Design the large gear that steers a truck's drive wheel. It turns ±90° with the wheel's gearbox. Datum: the steering axis, z = 0 on the gearbox's top face.

- Gearbox: a 134 mm pilot, 4 mm high, and ten M5 threads on a 148 mm circle.
- Slewing bearing above it: the outer ring is 165 mm across and 22 high, with ten M5 screws on the same circle. These run on into the gearbox and must clamp all three.
- Pinion: 30 teeth, module 2, 20°, 135 mm from the axis, from z = 1 to 22.
- An encoder gear of 21 teeth meshes at 126 mm, from z = 10 to 22.
- An M8 screw at radius 93, midway between two of the M5 screws, serves as the end stop, its head on the gear's top face.
- Steering torque 130 N·m, peak 320.
- Room from z = −3 to +33; closed in, greased.
- 200 a year.

Both centre distances give the same answer: 135 × 2 / 2 − 30 = 105 teeth, 210 mm on the pitch circle. At the peak a tooth carries 320 / 0.105 = 3.05 kN. Over the pinion's 21 mm face that bends it at about 162 MPa. The flanks are pressed harder, at about 460 MPa under 130 N·m and 720 at the peak. Unhardened C45 bears some 540 MPa for good, and half as much again for brief peaks, so it serves without hardening.

The gear is turned from a ring and hobbed, since external teeth open at both ends suit a hob. It is 22 mm high and covers both mating gears.

Inside, a 134 mm bore centres it on the gearbox. Above a 6 mm floor a 165 mm seat takes the slewing ring, so one turned piece lines up bearing, gear and gearbox. Ten 5.5 mm holes in the floor pass the bearing's screws, which then clamp all three.

Between seat and tooth roots 20 mm of metal remains. The M8 thread at radius 93 fits in it with over 5 mm on each side. The gear is blackened.

CAD program (FreeCAD, mm):

```python
"""Ring gear."""

import FreeCAD as App
import Part
from FreeCAD import Vector
from math import cos, degrees, radians, sin, tan, acos


def polar(radius, angle):
    return Vector(radius * cos(radians(angle)), radius * sin(radians(angle)), 0)


def circle_of(count, across, first=0):
    return [polar(across / 2, first + 360 * k / count) for k in range(count)]


CLEAR = {3: 3.4, 4: 4.5, 5: 5.5, 6: 6.6, 8: 9, 10: 11}  # clearance holes
MODULE = 2
RING_TEETH = 105
BACKLASH = 0.15
RING_FACE = 22
RING_FLOOR = 6
RING_BORE = 134
SLEW_OD = 165
SLEW_OUTER = circle_of(10, 148)
STOP_RADIUS = 93


def holes(across, spots, depth):
    return [Part.makeCylinder(across / 2, depth, spot) for spot in spots]


def gear(teeth):
    """Involute teeth of 20 degrees, the first on +x."""
    pitch = MODULE * teeth / 2
    base, root, tip = pitch * cos(radians(20)), pitch - 1.25 * MODULE, pitch + MODULE

    def involute(r):
        return degrees(tan(acos(base / r)) - acos(base / r))

    def half(r):
        return 90 / teeth - degrees(BACKLASH / 2 / pitch) + involute(pitch) - involute(r)

    edges = []
    for k in range(teeth):
        mid = 360 * k / teeth
        for arc in (
            [polar(r, mid - half(r)) for r in (root, pitch, tip)],
            [polar(tip, mid + s * half(tip)) for s in (-1, 0, 1)],
            [polar(r, mid + half(r)) for r in (tip, pitch, root)],
            [polar(root, mid + a) for a in (half(root), 180 / teeth, 360 / teeth - half(root))],
        ):
            edges.append(Part.Arc(*arc).toShape())
    return Part.Face(Part.Wire(edges))


ring = gear(RING_TEETH).extrude(Vector(0, 0, RING_FACE))

# bore and bearing seat, each with a chamfered mouth
bore, seat = RING_BORE / 2, SLEW_OD / 2
ring = ring.cut([
    Part.makeCylinder(bore, RING_FACE),
    Part.makeCone(bore + 0.5, bore, 0.5),
    Part.makeCylinder(seat, RING_FACE - RING_FLOOR, Vector(0, 0, RING_FLOOR)),
    Part.makeCone(seat, seat + 0.5, 0.5, Vector(0, 0, RING_FACE - 0.5)),
])

ring = ring.cut(
    holes(CLEAR[5], SLEW_OUTER, RING_FLOOR)
    + holes(8, [Vector(0, STOP_RADIUS, 0)], RING_FACE)
)

result = ring
Part.show(result)
```
